Air and vapour leave a vacuum oven's chamber through a port in its rear wall and go down to a pump below. This part makes the first leg. All positions are from the port's centre on the wall's inner face.

- The port is a 25.2 mm hole through a 4 mm stainless wall. The joint must be vacuum-tight and leave nothing standing inside.
- The other end enters a 25 mm compression union that faces up, centred 117 mm behind. Its mouth is 240 mm below, and the tube goes in 14 mm.
- Lagging fills the space from 44 to 84 mm behind. Its opening is 26 mm wide and reaches 13 mm above and 18 mm below the port's centre.
- A steel deck, 206.5 to 210.5 mm below, has a 33 mm hole in line with the union.
- The cabinet's rear cover is 142.5 mm behind.
- Full vacuum inside; up to 200 °C at the port.
- 300 a year.

Port and union both take 25 mm tube, and one bend joins them, so a single bent length needs no joint between wall and union. It is 304, which welds to the stainless wall and resists the vapour.

The bend's radius is held from both sides. At 50 mm, two diameters, the tube bends without flattening much. The bend starts 67 mm behind the port, still inside the lagging, and at the lagging's rear face the tube's underside is 16.6 mm below the port's centre, within the 18 mm allowed. A 60 mm radius would bring it to 20.9 mm and foul.

Below the bend, 204 mm runs straight down, through the deck with 4 mm clear all round, and gives the union's ferrule a round, straight end. The rear cover is 13 mm away.

Vacuum hardly loads the 1.5 mm wall: 0.101 x 12.5 / 1.5 = 0.8 MPa. The bore stays 22 mm. The upper end finishes flush with the chamber wall's inner face.

The model, in CadQuery:

```python
"""Pump pipe. The port's centre on the wall's inner face is at (0, 525, 295); y runs to the rear and z up."""

import cadquery as cq

AXIS_Z = 1160
END_Y = 525
STRIP_Z = 730
PUMP_REACH = 55
TUBE_IN = 14
PORT_Z = -135
PIPE_Y = 642
PUMP_TUBE = (25, 1.5, 50)


def drop_path(reach, radius):
    """From a port in the back wall, down through the deck into a union elbow."""
    port = AXIS_Z + PORT_Z - STRIP_Z
    return (
        cq.Workplane("YZ")
        .moveTo(END_Y, port)
        .lineTo(PIPE_Y - radius, port)
        .tangentArcPoint((PIPE_Y, port - radius), relative=False)
        .lineTo(PIPE_Y, reach - TUBE_IN)
    )


d, wall, radius = PUMP_TUBE
PUMP_PATH = drop_path(PUMP_REACH, radius)

result = (
    cq.Workplane("XZ", origin=(0, END_Y, AXIS_Z + PORT_Z - STRIP_Z))
    .circle(d / 2)
    .circle(d / 2 - wall)
    .sweep(PUMP_PATH)
)
```
